A small gearmotor swings our unit's head through a crank and a link, at 5 rpm for hours a day. Your part is the pivot between those two.

Datum is the crank's face. The crank is steel, 6 mm thick, with a 3 mm reamed hole 5 mm off the motor's axis. The link is 2 mm brass with a 4 mm reamed hole; it runs 0.5 mm above the crank's face, and must turn freely without coming off. A slip clutch further on limits the force in the link to about 45 N. The pivot goes in from the link's side, after the link is in place, and has to stay put in the crank. It runs dry, away from smoke. One per unit, 200 a year.

It is a headed, stepped pin, turned in one piece from free-cutting steel and zinc-plated.

The running part is 3.96 mm in diameter for the link's 4 mm hole, and 2.6 mm long: 0.5 mm of gap, 2 mm of link and 0.1 mm of play under the head. The step below it lands on the crank's face, so this play doesn't depend on how hard the pin is pushed. The 6 mm head, 1 mm high, keeps the link on.

The tail is 2.97 mm in the 3 mm hole, which leaves a film for retaining compound. A press fit would have to be forced home beside a finished linkage. The tail is 5.4 mm long and stays inside the 6 mm crank.

The link pulls 1.5 mm above the crank's face, so 45 N bends the tail with 68 N mm, or about 26 MPa. Pressure in the link's eye is 45 / (4 × 2) = 5.6 MPa, low enough for steel on brass at 5 rpm.

CAD program (build123d, mm):

```python
"""Crank pin. ."""

from math import acos, sin, tan
from build123d import *

SHEET = 2
PLATE = 6
LINK_PIN = 4
PIN_TAIL = 3


def outline(points, plane=Plane.XY):
    """A face through corners (u, v), or (u, v, radius) where they are rounded."""
    corners, ends = [Vector(*p[:2]) for p in points], []
    for k, p in enumerate(corners):
        if radius := points[k][2] if len(points[k]) > 2 else 0:
            a, b = (corners[k - 1] - p).normalized(), (corners[(k + 1) % len(corners)] - p).normalized()
            half = acos(a.dot(b)) / 2
            ends.append((p + a * (radius / tan(half)), p + (a + b).normalized() * (radius / sin(half) - radius), p + b * (radius / tan(half))))
        else:
            ends.append((p,))
    edges = []
    for end, following in zip(ends, ends[1:] + ends[:1]):
        edges += [Edge.make_three_point_arc(*end)] if len(end) > 1 else []
        edges += [Edge.make_line(end[-1], following[0])] if (end[-1] - following[0]).length > 1e-6 else []
    face = Face(Wire(edges))
    return plane * (face if face.normal_at().Z > 0 else -face)


def spin(points):
    """Revolves a half section (r, z) about z."""
    revolve(outline(points, Plane.XZ), Axis.Z)


def link_pin(running, seated, over):
    """The half section of a headed pin whose tail, so much over its hole's size, is seated up to its shoulder; z = 0 is under its head."""
    loose, tight, end = LINK_PIN / 2 - 0.02, (PIN_TAIL + over) / 2, -running - seated
    return [(0, 1), (3, 1), (3, 0), (loose, 0), (loose, -running), (tight, -running), (tight, end + 0.3), (tight - 0.2, end), (0, end)]


CRANK_PIN_HALF = link_pin(SHEET + 0.6, PLATE - 0.6, -0.03)

with BuildPart() as part:
    spin(CRANK_PIN_HALF)

result = part.part
```
